Each end of a dredging hood needs a plate that closes it and carries the auger's bearing. That makes 120 a year for 60 machines. Origin on the auger's axis, y to the rear, z up, in mm.

- Auger flights: radius 92.
- Hood: a rolled sheet of outer radius 105 behind the axis, which runs on flat over the top to the guard. It is welded to the plate.
- Guard: 4.76 thick, its outer face through (-7, 165), (-119, 8) and (-119, -138). It covers the plate's front edge, and its foot stands on the bed.
- Bearing housing: a 72 mm spigot from outside, with six M6 screws on an 86 mm circle, the first on the y axis. Both ends' housings must line up.
- Behind: track lugs pass about 144 from the axis.

A stone caught by the auger pushes the bearing sideways with 4.8 kN. Crews handle the plate's rim.

The plate has to hold a bearing in line with another one 900 mm away, after welding has pulled at both. So it is laser-cut from 7.94 mm S235 and welded into the hood first. Then both plates are bored in line to 72.06 mm and tapped.

The thickness serves the bearing. It gives M6 nearly eight turns of thread without nuts inside the hood. The spigot presses on the bore with only 4,800 / (72 × 7.94) = 8.4 MPa.

Behind the axis the rim is an arc of 138 mm radius. That covers the hood's edge with 33 mm to spare for the weld, and stays about 6 mm clear of the track's lugs. In front the edge follows the guard's inner face, knee included, down to the level of its foot. At the top a horn runs up to close the hood's flat part.

The cut edges are broken by 0.25 mm for the crew's hands.

The part in FreeCAD (millimetres):

```python
"""Hood end plate, drawn flat about the auger's axis: x here is the brief's y, to the rear; y is its z, up; the thickness runs along the axis."""

import FreeCAD as App
import Part
from FreeCAD import Vector
from math import cos, radians, sin, tan


def polar(r, angle):
    return Vector(r * cos(radians(angle)), r * sin(radians(angle)), 0)


def circle_of(count, diameter, first=0):
    return [polar(diameter / 2, first + 360 * k / count) for k in range(count)]


T5 = 4.76
T8 = 7.94
Z = Vector(0, 0, 1)
EDGE_BREAK = 0.25  # on the cut edges of sheets that a hand meets
END_R = 138
GUARD_LINE = [(-7, 165), (-119, 8), (-119, -END_R)]
HOUSING_PILOT = 72
HOUSING_BOLTS = circle_of(6, 86)


def rounded(before, p, after, r):
    """The start, middle and end of the arc that rounds corner p."""
    a, b = (before - p).normalize(), (after - p).normalize()
    half = a.getAngle(b) / 2
    return p + a * (r / tan(half)), p + (a + b).normalize() * (r / sin(half) - r), p + b * (r / tan(half))


def shifted(line, by):
    """The open line moved to its left."""
    points = [Vector(x, y, 0) for x, y in line]
    lefts = [Z.cross(b - a).normalize() for a, b in zip(points, points[1:])]
    moves = [lefts[0], *[(a + b) * (1 / (1 + a.dot(b))) for a, b in zip(lefts, lefts[1:])], lefts[-1]]
    return [p + m * by for p, m in zip(points, moves)]


def drill(part, d, depth, start=Vector(0, 0, 0)):
    return part.cut(Part.makeCylinder(d / 2, depth, start, Z))


def break_edges(part, size):
    """The cut edges on both sides of a flat sheet."""
    return part.makeChamfer(size, [e for e in part.Edges if e.BoundBox.ZLength < T8 / 2])


def make_hood_end_plate(edge=EDGE_BREAK):
    top, knee, foot = shifted(GUARD_LINE, T5)
    bottom = Vector(0, -END_R, 0)
    shoulder = polar(END_R, 72)
    inner, outer = Vector(22, 140, 0), Vector(8, 162, 0)

    knee_arc = rounded(top, knee, foot, 5 + T5)
    inner_arc = rounded(shoulder, inner, outer, 6)
    outer_arc = rounded(inner, outer, top, 5)

    profile = Part.Wire([
        Part.LineSegment(top, knee_arc[0]).toShape(),
        Part.Arc(*knee_arc).toShape(),
        Part.LineSegment(knee_arc[2], foot).toShape(),
        Part.LineSegment(foot, bottom).toShape(),
        Part.Arc(bottom, Vector(END_R, 0, 0), shoulder).toShape(),
        Part.LineSegment(shoulder, inner_arc[0]).toShape(),
        Part.Arc(*inner_arc).toShape(),
        Part.LineSegment(inner_arc[2], outer_arc[0]).toShape(),
        Part.Arc(*outer_arc).toShape(),
        Part.LineSegment(outer_arc[2], top).toShape(),
    ])
    part = Part.Face(profile).extrude(Vector(0, 0, T8))
    part = break_edges(part, edge)
    part = drill(part, HOUSING_PILOT + 0.06, T8)
    for bolt in HOUSING_BOLTS:
        part = drill(part, 6, T8, bolt)
    return part


result = make_hood_end_plate()
Part.show(result)
```
